Above the vacuum motor of a robot cleaner's dock lies the floor of the dust chamber, with the fan's air inlet in it. We need the part that centres the motor's top end and seals this joint.

Depths are measured down from the underside of that floor; all diameters share the motor's axis.
- Chamber floor: flat, with a grille 48 mm across that must stay open.
- Fan cover: flat top 4 mm down, 78 mm across with straight sides, and a 34 mm inlet.
- Motor housing: bore 81.6 mm at the top, 81.4 mm at 12 mm down.
- Suction at the inlet is 15 kPa; exhaust air surrounds the motor.
- The motor weighs 0.93 kg and runs at 30,000 rpm. No hard contact is allowed.
- Yearly need: 200,000.

Suction acts on the cover inside the seal: π × 26² × 0.015 = 32 N upward. Less 9 N of weight, the motor pushes up with 23 N, so this part is a thrust pad as well as a seal.

It is a pressed EPDM cap. The flange is 4 mm thick and fills the gap. Spread over the cover's flat top, 23 N is only about 0.01 MPa, so the motor hardly moves. A flat flange with no squeeze would leak, so a bead at 26 mm radius stands 0.7 mm proud and is pressed into the cover.

A skirt reaches 12 mm down round the cover. It is about 2.4 mm thick in a gap of 1.75 mm, which centres the motor and keeps it off the housing. The 48 mm opening matches the grille, so the rubber takes nothing from the air's way.

CAD program (build123d, mm):

```python
"""Upper motor mount. Seals the fan's cover to the chamber's floor."""

from build123d import *

VACUUM_R = 43


def outline(points):
    """A polygon; a third number rounds that corner."""
    with BuildSketch() as sketch:
        with BuildLine():
            Polyline(*(p[:2] for p in points), close=True)
        make_face()
        for x, y, radius in (p for p in points if len(p) > 2):
            fillet(sketch.vertices().sort_by_distance((x, y, 0))[0], radius)
    return sketch.sketch


def turned(profile, at=(0, 0)):
    """A profile of (radius, height) revolved about an upright axis."""
    return Pos(*at) * Solid.revolve(Plane.XZ * outline(profile).face(), 360, Axis.Z)


with BuildPart() as mount:
    add(turned([(24, 0), (VACUUM_R - 2.1, 0), (VACUUM_R - 2.2, -12), (38.4, -12), (38.4, -4), (27.4, -4), (26.8, -4.7), (25.2, -4.7), (24.6, -4), (24, -4)]))

result = mount.part
```
